A turntable is driven by a stepper through two gear stages. This part takes the torque from the first stage's wheel and drives the large last wheel. Heights are measured down from the flange of a fixed axle.
- The axle's journal is 6 mm across and 26 long, closed by a washer at its end.
- Two flanged plastic bushes, 6 x 8 mm, carry the part on it. Each enters 7 mm, and its flange is 1 thick and 12 across.
- The last wheel has 144 teeth of module 0.8, from 16 to 24 below the flange. Its centre is 64.8 mm away, and it must turn 8 times slower.
- The first wheel has a bore of 12 mm and a hub 8.5 long. Its underside lies 9.9 below the flange, and it overlaps the large wheel.
- Peak torque is 0.39 N·m at 27 rpm, greased.
- 600 a year.

An 8:1 ratio to 144 teeth gives 18 teeth, with a pitch diameter of 14.4 mm. At 0.39 N·m the tooth force is 0.39 / 0.0072 = 54 N. Over the 8 mm in mesh that is about 27 MPa at the root, easy for stainless steel.

The blank is turned and the teeth are hobbed. Their root, 12.4 mm, is larger than the 12.03 mm seat beside them, so the hob runs out freely over the seat. The first wheel is pressed on there and stops against the teeth's ends. The teeth are 15 mm long, which carries that wheel 6.1 mm clear above the large one.

The body is 23.8 mm long: 26 less two bush flanges and 0.2 of end play. An 8 mm bore runs right through for both bushes and leaves 2 mm of wall under the seat.

The part in FreeCAD (millimetres):

```python
"""Table pinion. z runs up from its lower end, which lies 24.9 below the axle's flange."""

import math
import FreeCAD as App
import Part
from FreeCAD import Vector

LEAD_IN = 0.4


def polar(radius, angle, z=0):
    return Vector(radius * math.cos(math.radians(angle)), radius * math.sin(math.radians(angle)), z)


COARSE = 0.8
BACKLASH = 0.06
TABLE_PINION = 18
CLUSTER_TEETH = 15
CLUSTER_L = 23.8
CLUSTER_SEAT = 12
CLUSTER_BORE = 8
PRESS = 0.03


def bored(shape, d, depth):
    """A hole that fits, with its lead-in."""
    r = d / 2
    return shape.cut([
        Part.makeCylinder(r, depth),
        Part.makeCone(r + LEAD_IN, r, LEAD_IN),
        Part.makeCone(r, r + LEAD_IN, LEAD_IN, Vector(0, 0, depth - LEAD_IN)),
    ])


def teeth(module, count, z):
    """Involute outline, 20 degrees, a tooth on +x."""
    pitch = module * count / 2
    base, root, tip = pitch * math.cos(math.radians(20)), pitch - 1.25 * module, pitch + module

    def involute(r):
        a = math.acos(min(base / r, 1))
        return math.tan(a) - a

    def half(r):
        return math.degrees((math.pi * module / 2 - BACKLASH) / (2 * pitch) + involute(pitch) - involute(r))

    def at(r, side, tooth):
        return polar(r, 360 * tooth / count + side * half(r), z)

    low, edges = max(base, root), []
    for k in range(count):
        if low > root:
            edges.append(Part.LineSegment(at(root, -1, k), at(low, -1, k)).toShape())
        edges.append(Part.Arc(at(low, -1, k), at(pitch, -1, k), at(tip, -1, k)).toShape())
        edges.append(Part.LineSegment(at(tip, -1, k), at(tip, 1, k)).toShape())
        edges.append(Part.Arc(at(tip, 1, k), at(pitch, 1, k), at(low, 1, k)).toShape())
        if low > root:
            edges.append(Part.LineSegment(at(low, 1, k), at(root, 1, k)).toShape())
        edges.append(Part.LineSegment(at(root, 1, k), at(root, -1, k + 1)).toShape())
    return Part.Face(Part.Wire(edges))


seat = (CLUSTER_SEAT + PRESS) / 2
pinion = Part.makeCylinder(seat, CLUSTER_L - 1)
pinion = pinion.fuse(Part.makeCone(seat, seat - LEAD_IN, 1, Vector(0, 0, CLUSTER_L - 1)))
pinion = pinion.fuse(teeth(COARSE, TABLE_PINION, 0).extrude(Vector(0, 0, CLUSTER_TEETH))).removeSplitter()
pinion = bored(pinion, CLUSTER_BORE, CLUSTER_L).removeSplitter()

result = pinion
Part.show(result)
```
